A strip feed slides on two round steel bars above a press bed. A post at each end of the bars holds them. Positions are in mm from the bed's top and from the middle between the bars.
- Bars: 11.96 in diameter, 96 apart, axes at height 16. They must stay parallel and must not shift lengthwise.
- Bed: M6 threads 25 either side of the middle, 14 deep. The bed's end lies 12 outside the line of these threads.
- At one end, a spring of 16 outside diameter round each bar presses on the post with up to 22 N.
- The slide's end stop is a 4 mm pin that hangs down to height 24. It meets the post's inner face at the middle.
- The slide's underside is at height 30. At each end of its stroke it reaches 4 over a post.
- One design should serve both ends.
- Four go into a machine, 160 a year, for a clean room.

The loads are small, at most 44 N from the springs, so the post is a plain block of 6061 aluminium, 16 x 126 x 29 mm, milled from plate and anodised.

Both 12 mm bar holes are reamed through the block, 96 mm apart and 16 above its foot. The same spacing at both ends keeps the bars parallel. The 16 mm thickness holds each bar over more than its own diameter and leaves 4 mm to the end of the bed.

At 29 mm high, the post overlaps the slide's stop pin by 5 mm and leaves a gap of 1 mm under the slide, which runs 4 mm over it. A post of 30 mm would overlap the pin by 6 mm, but its top would be level with the slide's underside: the two would rub and shed particles in the clean room. The lower top leaves 7 mm of thread above the bar hole, so the set screw is M5 x 6. The M6 heads are sunk 10 mm.

An M5 thread runs down to only one of the bar holes. Its set screw locks that bar, and the post at the other end, turned half round, locks the other bar. Held once, no bar shifts, and one part serves both ends.

The part in build123d (millimetres):

```python
"""Feed bar post."""

from build123d import *

def pair(across, along, x=0, y=0):
    """Two points opposite each other about (x, y)."""
    return [(x - across / 2, y - along / 2), (x + across / 2, y + along / 2)]


PITCH = {3: 0.5, 4: 0.7, 5: 0.8, 6: 1, 8: 1.25, 10: 1.5, 12: 1.75, 16: 2, 24: 3}  # ISO 261 coarse
CLEARANCE = {3: 3.4, 4: 4.5, 5: 5.5, 6: 6.6, 8: 9, 10: 11, 12: 13.5, 16: 17.5}
COUNTERBORE = {3: 6, 4: 7.5, 5: 9.5, 6: 11, 8: 14, 10: 18, 12: 20, 16: 26}
CENTRE = [(0, 0)]
FEED_BAR_PITCH = 96
FEED_BAR_Z = 16
FEED_BAR_D = 12
BAR_POST_T = 16
FEED_DEEP = 126
FEED_SCREW_PITCH = 50
FEED_PLATE_Z = 30
BAR_POST_H = FEED_PLATE_Z - 1  # the slide runs over the posts
ADD, CUT = Mode.ADD, Mode.SUBTRACT
HANGING = (Align.CENTER, Align.CENTER, Align.MAX)
CALLOUTS = []  # each hole as a drawing calls it out: place, diameter, depth, kind, pitch, lead-in


def top(z, points=CENTRE):
    """Places on a face that looks up. Here and in right(), each place's z points out of the face."""
    return [Pos(x, y, z) for x, y in points]


def right(x, points=CENTRE):
    return [Pos(x, y, z) * Rot(90, 90, 0) for y, z in points]


def slab(size, z0, z1, r=0, at=CENTRE, mode=ADD, turn=0):
    """Rectangles with corners of radius r, extruded from z0 to z1."""
    with BuildSketch(Plane.XY.offset(z0)) as sketch:
        with Locations(*at):
            if r:
                RectangleRounded(size[0], size[1], r, rotation=turn)
            else:
                Rectangle(size[0], size[1], rotation=turn)
    extrude(sketch.sketch, amount=z1 - z0, mode=mode)


def bore(places, d, depth, kind="plain", pitch=0, lead=0):
    CALLOUTS.extend((place, d, depth, kind, pitch, lead) for place in places)
    with Locations(*places):
        Cylinder(d / 2, depth, align=HANGING, mode=CUT)
        if lead:
            Cone(d / 2, d / 2 + lead, lead, align=HANGING, mode=CUT)


def ream(places, d, depth, lead=0):
    """Holes to H7."""
    bore(places, d, depth, "fit", lead=lead)


def clear(places, m, depth):
    bore(places, CLEARANCE[m], depth)


def sink(places, m, depth, head):
    """Clearance holes, counterbored to the depth of head."""
    clear(places, m, depth)
    bore(places, COUNTERBORE[m], head)


def tap_through(places, m, depth, pitch=None):
    bore(places, m, depth, "thread", pitch or PITCH[m])


with BuildPart() as post:
    slab((BAR_POST_T, FEED_DEEP), 0, BAR_POST_H)
    ream(right(BAR_POST_T / 2, pair(FEED_BAR_PITCH, 0, 0, FEED_BAR_Z)), FEED_BAR_D, BAR_POST_T)
    sink(top(BAR_POST_H, pair(0, FEED_SCREW_PITCH)), 6, BAR_POST_H, 10)
    tap_through(top(BAR_POST_H, [(0, -FEED_BAR_PITCH / 2)]), 5, BAR_POST_H - FEED_BAR_Z)  # each post locks one bar

result = post.part
```
